- Holds a servo motor beside a robot's shoulder and sets the tension of its belt.
- Datum: the shoulder axis; x runs toward the motor.
- The belt is taut with the motor at x = 109.6 mm, and needs 2 mm of adjustment each way.
- Housing: four M4 threads in level pads, at x = 68, 28 each side, and x = 149, 8 each side.
- Motor: 50 mm pilot, 3 high; four clear holes for M4 on a 70 circle, at 45°. Its screws can only come from the motor's side.
- Room: a reducer flange of 53.5 radius at one end, the housing's wall at x = 160 at the other.
- Motor torque: 1.27 N m, three times that at peak, on a pulley of 15.9 mm radius.
- 1,200 a year.

The peak belt pull is about 3.8/0.0159 = 240 N, which a flat plate carries easily. What sets the thickness is the thread: the motor's screws come from behind, so the plate itself is tapped, and 4 mm of steel gives an M4 nearly six turns. I cut it by laser from S235, tap it and have it zinc plated.

A 50.2 mm hole centres the motor on its pilot. The four housing screws pass through slots 4.5 mm wide with 2 mm of travel each way, all parallel to the line between the pulleys, so the plate slides straight when the belt is tightened.

The outline is the shortest one round slots and threads, with 5.5 mm from their centres to the edge. It stays about 5 mm off the reducer's flange when pushed fully in, and clears the wall when pulled fully out.

The part in FreeCAD (millimetres):

```python
"""J2 motor plate.

The origin is on the motor's axis, 109.6 mm from the shoulder axis when the belt is taut; x runs away from the shoulder.
The face z = 0 lies on the housing's pads and on the motor's flange; the belt runs on the +z side.
"""

import math
import FreeCAD as App
import Part
from FreeCAD import Vector


def polar(r, angle):
    return r * math.cos(math.radians(angle)), r * math.sin(math.radians(angle))


def ring(pcd, count, start=0):
    return [polar(pcd / 2, start + 360 * k / count) for k in range(count)]


def pairs(*points):
    """Each point and its mirror image across x."""
    return [(x, way * y) for x, y in points for way in (1, -1)]


# Motor
PILOT, PCD, SCREW, PLATE = 50, 70, 4, 4

# Belt and pulleys
PITCH, TEETH, SMALL, LARGE = 5, 70, 20, 32

CLEAR = 4.5
travel, margin = 2, 5.5  # travel each way, metal round the slot's middle


def pitch_radius(teeth):
    return teeth * PITCH / math.tau


def centres():
    """The distance between the pulleys at which the belt is taut."""
    large, small, distance = pitch_radius(LARGE), pitch_radius(SMALL), TEETH * PITCH / 2
    for _ in range(8):
        lean = math.asin((large - small) / distance)
        distance = (TEETH * PITCH - large * (math.pi + 2 * lean) - small * (math.pi - 2 * lean)) / (2 * math.cos(lean))
    return distance


def slot(x, y):
    """A slot along x through the plate, its middle at (x, y)."""
    r = CLEAR / 2
    a, b = x - travel, x + travel
    edges = [
        Part.LineSegment(Vector(a, y - r, 0), Vector(b, y - r, 0)).toShape(),
        Part.Arc(Vector(b, y - r, 0), Vector(b + r, y, 0), Vector(b, y + r, 0)).toShape(),
        Part.LineSegment(Vector(b, y + r, 0), Vector(a, y + r, 0)).toShape(),
        Part.Arc(Vector(a, y + r, 0), Vector(a - r, y, 0), Vector(a, y - r, 0)).toShape(),
    ]
    return Part.Face(Part.Wire(edges)).extrude(Vector(0, 0, PLATE))


near = (round(68 - centres(), 3), 28)
far = (round(149 - centres(), 3), 8)
slots = pairs(near, far)
screws = ring(PCD, 4, 45)

# The outline runs round the slots' ends and the motor's outer screws
corner = round(screws[0][0], 3)
half = [(near[0] - travel, -near[1]), (near[0] + travel, -near[1]), (corner, -corner), (far[0] + travel, -far[1])]
points = [Vector(x, y, 0) for x, y in half + [(x, -y) for x, y in reversed(half)]]
outline = Part.Face(Part.makePolygon(points + points[:1])).makeOffset2D(margin)
plate = outline.extrude(Vector(0, 0, PLATE))

cuts = [Part.makeCylinder(PILOT / 2 + 0.1, PLATE)]
cuts += [slot(x, y) for x, y in slots]
cuts += [Part.makeCylinder(SCREW / 2, PLATE, Vector(x, y, 0)) for x, y in screws]

result = plate.cut(cuts)
Part.show(result)
```
